- Hand knob that slides a dividing head's locking pin in and out by turning.
- Datum: the housing's rear face. A 16 mm reamed bore goes 49 mm in. Its mouth is widened to 26.5 mm for 3 mm.
- The locking pin crosses at right angles, 8 mm thick, its axis 50.5 mm in. It needs about 7.5 mm of stroke, driven through a cross slot by a 4 mm dowel that ends 49 mm in.
- A keeper screw on the rear face, 17.5 mm from the knob's axis, has a 12 mm washer and a 10 mm head. It keeps the knob in.
- The knob must show whether the pin is in, and stay where it is left.
- The pin pushes back with up to 97 N.
- A clamp handle sweeps past 34 mm behind the rear face.
- Coolant must stay out. Make 400 a year.

The knob works as a small crank: a 4 mm dowel sits 4 mm off centre in its inner end. Turned through 150 degrees, it moves the pin by 4 x (1 + cos 30) = 7.5 mm. It stops 30 degrees short of dead centre, where 97 N acts on a 2 mm arm and turns the knob back with only 0.2 Nm.

An O-ring keeps coolant out. Whether its friction holds the knob against that is to be tested.

The 15.96 mm shank ends 46 mm in, 0.5 mm short of the pin. A 26 mm collar lies 0.25 mm below the rear face. The keeper's washer overlaps it by 1.5 mm and keeps it in.

A 4 mm finger in a cross hole shows the position, and rests on the keeper screw's head with the pin out. The 22 mm grip ends 21 mm behind the face, 13 mm clear of the clamp handle. It is turned from free-cutting steel and blackened.

CAD program (build123d, mm):

```python
"""Direct knob. Its z points out of the housing, whose rear face is at z = 112; +y points down, to the keeper screw."""

from math import asin, degrees, radians, tan
from typing import NamedTuple
from build123d import *

CUT = Mode.SUBTRACT
PITCH = {3: 0.5, 4: 0.7, 5: 0.8, 6: 1, 8: 1.25, 10: 1.5, 12: 1.75, 16: 2}  # ISO metric coarse
DRILL_POINT = 140
RUN = 0.04  # running play, taken off the shaft


class Holes(NamedTuple):
    """Like holes: each place lies on the face, its z pointing out."""
    places: list
    d: float
    depth: float
    kind: str = "drill"  # or ream, tap, flat
    counterbore: tuple = ()
    countersink: float = 0
    fine: float = 0  # pitch, if not coarse

    @property
    def pilot(self):
        """Diameter and depth of the drilled hole."""
        if self.kind == "tap":
            pitch = self.fine or PITCH[self.d]
            return round(self.d - pitch, 1), self.depth + 3 * pitch
        return (self.d - 0.2, self.depth + 1) if self.kind == "ream" else (self.d, self.depth)


def radial(r, angle, z):
    """A place on a round face: its z points out, its x along the axis."""
    return Rot(0, 0, angle) * Plane((r, 0, z), (0, 0, 1), (1, 0, 0)).location


def steps(z, *lengths, edge=0.5, bore=False):
    """A turned outline (diameter, z) from lengths (diameter, up to z, [chamfer]); free corners are chamfered."""
    way, points = -1 if bore else 1, []
    sizes = [None, *(length[0] for length in lengths), None]
    for before, (d, end, *own), after in zip(sizes, lengths, sizes[2:]):
        most = own[0] if own else edge
        a, b = (most if other is None else max(min(most, way * (d - other) / 2), 0) for other in (before, after))
        points += [(d - 2 * way * a, z), (d, z + a), (d, end - b), (d - 2 * way * b, end)]
        z = end
    return list(dict.fromkeys((round(d, 4), round(z, 4)) for d, z in points))


def grooved(outline, *grooves):
    """The outline with square grooves (root diameter, from z, width)."""
    for root, z, width in grooves:
        k = sum(point[1] < z for point in outline)
        d = outline[k][0]
        outline = [*outline[:k], (d, z), (root, z), (root, z + width), (d, z + width), *outline[k:]]
    return outline


FLIP = Rot(180, 0, 0)
BACK = -112
DIRECT_THROW = 4
KEEPER_OFFSET = 17.5
KNOB_RING = (13.5, 98, 2)
DIRECT_KNOB = grooved(steps(66, (16 - RUN, -BACK - 3), (26, -BACK - 0.25, 0.3), (16, 120), (22, 133, 1)), KNOB_RING)
KNOB_CRANK = Holes([Pos(-DIRECT_THROW, 0, 66) * FLIP], 4, 9, "ream")
KNOB_FINGER = Holes([radial(8, 90 + degrees(asin((10 + 4) / 2 / KEEPER_OFFSET)), 116)], 4, 17, "ream")  # lies on the keeper screw's head with the pin out, and points up with it in


def turned(outside, inside=None, mode=Mode.ADD):
    """Revolves outlines (diameter, z, [radius of the arc that leads there]) about z."""
    inside = inside or [(0, outside[0][1]), (0, outside[-1][1])]
    points = [*outside, *inside[::-1], outside[0]]
    with BuildSketch(Plane.XZ, mode=Mode.PRIVATE) as section:
        with BuildLine():
            for (d0, z0, *_), (d1, z1, *arc) in zip(points, points[1:]):
                if (d0, z0) != (d1, z1):
                    (RadiusArc if arc else Line)((d0 / 2, z0), (d1 / 2, z1), *arc)
        make_face()
    revolve(section.sketch.faces(), Axis.Z, mode=mode)


def round_piece(outside, inside=None):
    with BuildPart() as piece:
        turned(outside, inside)
    return piece.part


def drill(*groups, angle=DRILL_POINT):
    tools = []
    for holes in groups:
        d, depth = holes.pilot
        point = 0 if holes.kind == "flat" else d / 2 / tan(radians(angle / 2))
        outline = [(0, -depth - point), (d, -depth), (d, -holes.depth), (holes.d, -holes.depth)]
        if holes.counterbore:
            outline += [(holes.d, -holes.counterbore[1]), (holes.counterbore[0], -holes.counterbore[1])]
        if holes.countersink:
            outline += [(holes.d, (holes.d - holes.countersink) / 2), (holes.countersink, 0)]
        tool = round_piece([*outline, (outline[-1][0], 0.1)])
        tools += [place * tool for place in holes.places]
    add(tools, mode=CUT, clean=False)


with BuildPart() as knob:
    turned(DIRECT_KNOB)
    drill(KNOB_CRANK, KNOB_FINGER)

result = knob.part
```
